A steel piston 9.7 mm in diameter slides in an anodised aluminium bore of 10 H8 and must not touch it. This ring sits in a groove 8.35 mm in diameter and 1.6 mm wide near the piston's end, and has to be fitted over the full 9.7 mm diameter. Tooth forces press it against the bore with up to 23 N at the end of a 13.9 mm stroke, at about 33 mm/s, in grease and between 0 and 60 °C. It does not seal. The yearly need is 20,000.

Acetal slides well on anodised aluminium with little grease and is springy enough to open over the piston, so I mould the ring in it.

The bore of the ring equals the groove at 8.35 mm, and its outside is 9.95 mm. That leaves 0.05 mm of play in the cylinder and holds the piston's steel clear of the wall. At 1.5 mm wide it has 0.1 mm of side play in the groove. The worst load gives 23 / (9.95 × 1.5) = 1.5 MPa, which is low for acetal.

A 1 mm slit lets the ring spring over the 9.7 mm land and close in its groove. The slit is moulded in, so no cutting follows, and it also gives room for the ring to expand when warm.

The model, in build123d:

```python
"""Guide ring."""

from build123d import *

GUIDE_GROOVE_D = 8.35
GUIDE_D, GUIDE_W, GUIDE_SLIT = 9.95, 1.5, 1

with BuildPart() as ring:
    with BuildSketch():
        Circle(GUIDE_D / 2)
        Circle(GUIDE_GROOVE_D / 2, mode=Mode.SUBTRACT)
        Rectangle(GUIDE_D, GUIDE_SLIT, align=(Align.MIN, Align.CENTER), mode=Mode.SUBTRACT)
    extrude(amount=GUIDE_W / 2, both=True)

result = ring.part
```
